Two of these reach into a lathe and grip steel parts by their tips. Datum: the plane where the tips meet is x 0, and heights count from the finger's lower end.

- A holder backs it with a flat face at x 6, from its lower end up to 36 mm. Two M3 screws enter from behind on the centre line, at heights 7 and 25 mm.
- It must reach at least 150 mm beyond the holder, into a slot 25 mm wide.
- The full grip is 138 N at the tip.
- The slides can run 1 mm past the point where the tips meet, and the shafts must not touch before the tips do.
- Wet with coolant, among chips.
- 8,000 a year.

Bending where the finger leaves its holder decides the material. The tip stands 178 mm further out, and the section there is 18 × 5 mm: 138 × 178 / 75 = 330 MPa. Hardened 420 stainless steel takes that with a good margin, and it stands coolant and wear at the tip.

The inner face lies at x 1, as far back as the slides can overrun x 0. Only a pad 14 mm high at the tip comes forward, to x -6, so only this pad needs grinding. The datum stays where it was: x 0 is the gripper's middle plane while the slides stand at their present closed position.

The finger is too limber for a pad that ends at x 0. Summed over its three thicknesses, with 200 GPa, 138 N bend the tip outward by 4 mm if the part bears on the pad's lower edge, and by 5.6 mm if it bears on the very end. From x 0 the slides can follow only 1 mm, so parts under 6 to 9 mm thick wouldn't get the full 138 N, and a thin sheet would get only 25 to 35 N. With the pad at x -6 the tips meet 6 mm of slide travel earlier, and the slides can follow by 7 mm. That covers the 5.6 mm, and leaves 1.4 mm for the give of holder and slides. The price is opening: the gripper opens 12 mm less, 26 mm in all.

The gripper's designer is asked to set the slides' closed position 6 mm further out on each side, and to leave the inner end of their travel where it is, 1 mm past x 0. The fingers are also fitted with the slides at least that far out, or their pads would collide.

Between 64.5 and 131 mm the finger is 7.5 mm thick. It has a 5 mm cross notch there, which still leaves 6 mm of steel. Toward the tip it thins to 3.5 mm, where the load asks 300 MPa at most. A width of 18 mm leaves 3.5 mm on each side in the slot.

The profile is milled from flat bar, and the M3 threads go right through.

The model, in build123d:

```python
"""Finger. Hardened: 138 N at the tip bend it with 330 MPa where it leaves the holder. Only the pad at its tip meets the other finger.
The finger's lower end is at z 132 here, so a height in the brief is z - 132."""

from types import SimpleNamespace as Sizes
from build123d import *

OVERTRAVEL = 1
# proud: how far the pad reaches past x 0, so that the slides can follow while the full grip bends the finger by up to 5.6 mm
FINGER = Sizes(wide=18, gap=OVERTRAVEL, pad=14, proud=6, notch_d=5, notch_z=250, shape=((6, 132), (6, 194), (8.5, 196.5), (8.5, 263), (4.5, 267), (4.5, 346)))
HOLDER = Sizes(inner=FINGER.shape[0][0], outer=11.5, tail=-9.5, rib=4, side=23, foot=138.6, top=168, heel_screw=6, screws=(139, 157))
DOWN = (Align.CENTER, Align.CENTER, Align.MAX)


def frame(origin, x, z):
    return Location(Plane(origin=origin, x_dir=x, z_dir=z))


def drilled(d, depth, above=0.0):
    """Holes at the current locations, flat at the bottom."""
    with Locations((0, 0, above)):
        Cylinder(d / 2, depth + above, align=DOWN, mode=Mode.SUBTRACT)


FINGER_SCREWS = [frame((HOLDER.outer, 0, z), (0, 0, 1), (1, 0, 0)) for z in HOLDER.screws]

root, tip = FINGER.shape[0][1], FINGER.shape[-1][1]
with BuildPart() as finger:
    with BuildSketch(Plane.XZ):
        Polygon((FINGER.gap, root), *FINGER.shape, (-FINGER.proud, tip), (-FINGER.proud, tip - FINGER.pad), (FINGER.gap, tip - FINGER.pad), align=None)
        with Locations((0, FINGER.notch_z)):
            Circle(FINGER.notch_d / 2, mode=Mode.SUBTRACT)
    extrude(amount=FINGER.wide / 2, both=True)
    with Locations(*FINGER_SCREWS):
        drilled(3, HOLDER.outer)

result = finger.part
```
